Two of these contacts under a robotic mower's tail pass 1.3 A at 32 V from its charging station, outdoors and wet, so 60,000 are needed a year. Measured from the axis of the M4 screw that holds it to a flat plastic floor, a 3 mm locating peg stands 8.5 mm ahead, an O-ring groove 7.8 mm across surrounds the screw and must be covered, and the floor stays flat for 11 mm behind; the station's contact slides in from behind, its top 11 mm below the floor, and stops 32 mm behind the screw, where it needs at least 5 N.

A contact that is also its own spring needs no further parts. Phosphor bronze conducts, springs and resists damp; nickel plating keeps the rubbing face clean. At this number a progressive die pierces, bends and cuts it off.

The strip is 0.5 mm thick and 12 mm wide, so it covers the O-ring. Holes of 4.3 and 3.2 mm take screw and peg, which keeps it straight.

It lies flat to 11 mm behind the screw, then drops at 32 degrees to 12.8 mm below the floor. From there it turns up again for 9 mm, so the contact meets a ramp and not an edge.

The parked contact lifts it 1.8 mm. The screw clamps the strip only to 3.5 mm behind its axis, and the floor above can't hold up the 7.5 mm of flat strip beyond, which bows down away from it and counts as three quarters of its length, 5.6 mm, added to the leg. With a sloping leg of 24 mm and a lever of 21 mm, 3EI × 1.8 / ((24 + 5.6) × 21²) gives about 5.7 N, a little over the 5 N needed. The bending stress where the strip leaves the floor is then about 240 MPa, which hard strip bears.

The model, in FreeCAD:

```python
"""Charging strip. x runs from its front end toward the tail, with the screw's axis at x = 13; z runs up, and the floor lies on the strip at z = 0.5."""

import math
import FreeCAD as App
import Part
from FreeCAD import Vector

STRIP_W = 12
STRIP_T = 0.5
STRIP_LEGS, STRIP_BENDS, STRIP_R, STRIP_HOLES = (24, 22, 9), (-32, 64), 2, [(13, 4.3), (4.5, 3.2)]


def normal(heading):
    """The upward normal of the strip where it runs at heading degrees above x."""
    a = math.radians(heading)
    return Vector(-math.sin(a), 0, math.cos(a))


def across(point, heading):
    """The edge through the strip's thickness at a point of its middle line."""
    up = normal(heading) * (STRIP_T / 2)
    return Part.LineSegment(point - up, point + up).toShape()


def rod(d, z0, z1, x=0):
    return Part.makeCylinder(d / 2, z1 - z0, Vector(x, 0, z0))


r = STRIP_R + STRIP_T / 2
point, heading = Vector(0, -STRIP_W / 2, STRIP_T / 2), 0

# side profile, followed along the middle of the sheet
front = across(point, heading)
lower, upper = [], []
faces = [(-STRIP_T / 2, lower), (STRIP_T / 2, upper)]
for leg, bend in zip(STRIP_LEGS, (*STRIP_BENDS, 0)):
    up = normal(heading)
    end = point + Vector(up.z, 0, -up.x) * leg
    for t, edges in faces:
        edges.append(Part.LineSegment(point + up * t, end + up * t).toShape())
    if bend:
        side = math.copysign(r, bend)
        centre = end + up * side
        normals = [normal(heading + turn) for turn in (0, bend / 2, bend)]
        for t, edges in faces:
            edges.append(Part.Arc(*(centre + n * (t - side) for n in normals)).toShape())
        end = centre - normals[-1] * side
        heading += bend
    point = end
tail = across(point, heading)

profile = Part.Face(Part.Wire([*lower, tail, *reversed(upper), front]))
strip = profile.extrude(Vector(0, STRIP_W, 0))
for x, d in STRIP_HOLES:
    strip = strip.cut(rod(d, -1, 2, x))

result = strip
Part.show(result)
```
